Design the turning shaft of a tractor's track roller: two wheels, one at each end, with the bearings between them.

All positions are from the middle, alike on both sides. Two tapered roller bearings, bore 50, occupy 103 to 123 and are set by shims of 0.1 to 1 behind their inner races. A seal sleeve follows to 140, then the wheel's boss to 200, bored 50.1 for a 14 × 9 × 45 key. A self-locking nut, M45 × 1.5 and 10 long, clamps the row from outside. The housing's bore between the bearings is 72, and a cap covers one end with 90 of depth.

The tyres' middles are at 180. A roller takes 42 kN, normally on both wheels but at worst on one. It rolls freely, with no drive. The yearly need is 350.

The worst place is at the bearing. With all 42 kN on one wheel, 67 mm outside the bearing's middle, the moment is 2.8 kN m. On a diameter of 50 that gives about 230 MPa, turning over with each revolution, so I choose 42CrMo4 rather than plain steel. With both wheels loaded it is half as much.

The corner where the journal meets the collar lies 10 mm from there. Left sharp, it would raise the stress about three times, to some 650 MPa with one wheel loaded and 340 with both, while 42CrMo4 of this size, quenched and tempered, endures about 360. So the corner has an undercut of radius 1, 2.5 wide, 0.4 deep in the journal and 0.3 in the collar's face, which also clears the shims. The factor is then about two: 240 MPa with both wheels loaded, which lasts, and 460 with one, which the shaft bears only for short spells.

A collar of 56 runs between the bearings and ends at ±102.5. With 0.5 of shims it spaces the inner races, and the nuts draw wheel, sleeve and race against it in one row. Shims alone then set the bearings, however hard the nuts are tightened. The races turn their small ends to the collar, and there a bearing 32010 (50 × 80 × 20) allows a shoulder of 56 at most, or its cage may rub; a collar of 58 would be 2 too big. The undercut leaves a face 1.8 wide on the collar, from 52.4 to 56, for the shims to lie on. They must keep to the same limit, so I ask their designer for an outside diameter of 56 instead of 58.

The journals are 50.01, a close fit for turning races. They end at 196, followed by a 3 mm thread relief inside the boss, so the nut meets the wheel before it runs out of thread.

The key seats are 5.5 deep. They only stop the wheels from creeping. The shaft is 432 long and turned alike from both ends.

CAD program (build123d, mm):

```python
"""Roller shaft. The collar and its shims space the inner races; ring nuts on M45 x 1.5 draw wheels, sleeves and races against it."""

from build123d import *

SHAFT_D, SHAFT_COLLAR, SHAFT_THREAD, SHAFT_END = 50, 56, 45, 216  # a bearing 32010 allows a collar of 56 at most
UNDERCUT_R, UNDERCUT_W, UNDERCUT_DEPTH, UNDERCUT_FACE = 1, 2.5, 0.4, 0.3  # depth in the journal, and in the collar's face
RB_Z = 103
ROLLER_SHIM = 0.5
WHEEL_IN = 140
WHEEL_OUT = 200
KEY_W = 14
KEY_L = 45
KEY_SUNK = 5.5
JOURNAL = 0.01
CUT = Mode.SUBTRACT


def both(size, middle=0):
    return (middle - size, middle + size)


def outline(points, plane=Plane.XY):
    """A sketch through corners (u, v); a third number rounds that corner, or chamfers it if it is negative."""
    with BuildSketch(plane) as sketch:
        Polygon(*[p[:2] for p in points], align=None)
        for u, v, size in (p for p in points if len(p) == 3):
            corner = sketch.vertices().sort_by_distance((u, v, 0))[0]
            fillet(corner, size) if size > 0 else chamfer(corner, -size)
    return sketch.sketch


def turned(points, mode=Mode.ADD):
    """A body of revolution about z, from corners (diameter, z)."""
    revolve(outline([(p[0] / 2, *p[1:]) for p in points], Plane.XZ), Axis.Z, mode=mode)


def key_seat(width, length, z, floor, mode=CUT):
    """A round-ended key, or its seat, on the +x side of a shaft."""
    with BuildSketch(Plane.YZ.offset(floor)) as sketch:
        with Locations((0, z)):
            SlotOverall(length, width, rotation=90)
    extrude(sketch.sketch, 2 * width, mode=mode)


def mirrored(corners):
    return [(c[0], -c[1], *c[2:]) for c in reversed(corners)] + corners


ROLLER_KEY_Z = (WHEEL_IN + WHEEL_OUT) / 2
COLLAR_END, NECK_D = RB_Z - ROLLER_SHIM, SHAFT_D + JOURNAL - 2 * UNDERCUT_DEPTH
# From the collar's face to the journal, with a gentle ramp at the end
UNDERCUT = [(SHAFT_D + 2.4, COLLAR_END), (SHAFT_D + 1.8, COLLAR_END - UNDERCUT_FACE), (NECK_D, COLLAR_END - UNDERCUT_FACE, UNDERCUT_R),
            (NECK_D, COLLAR_END + 1, UNDERCUT_R), (SHAFT_D + JOURNAL, COLLAR_END + UNDERCUT_W)]

with BuildPart() as shaft:
    turned(mirrored([(SHAFT_COLLAR, COLLAR_END), *UNDERCUT, (SHAFT_D + JOURNAL, WHEEL_OUT - 4, -1), (SHAFT_THREAD - 2.4, WHEEL_OUT - 4), (SHAFT_THREAD - 2.4, WHEEL_OUT - 1),
                     (SHAFT_THREAD, WHEEL_OUT - 1), (SHAFT_THREAD, SHAFT_END, -1), (0, SHAFT_END)]))
    for z in both(ROLLER_KEY_Z):
        key_seat(KEY_W, KEY_L, z, SHAFT_D / 2 - KEY_SUNK)

result = shaft.part
```
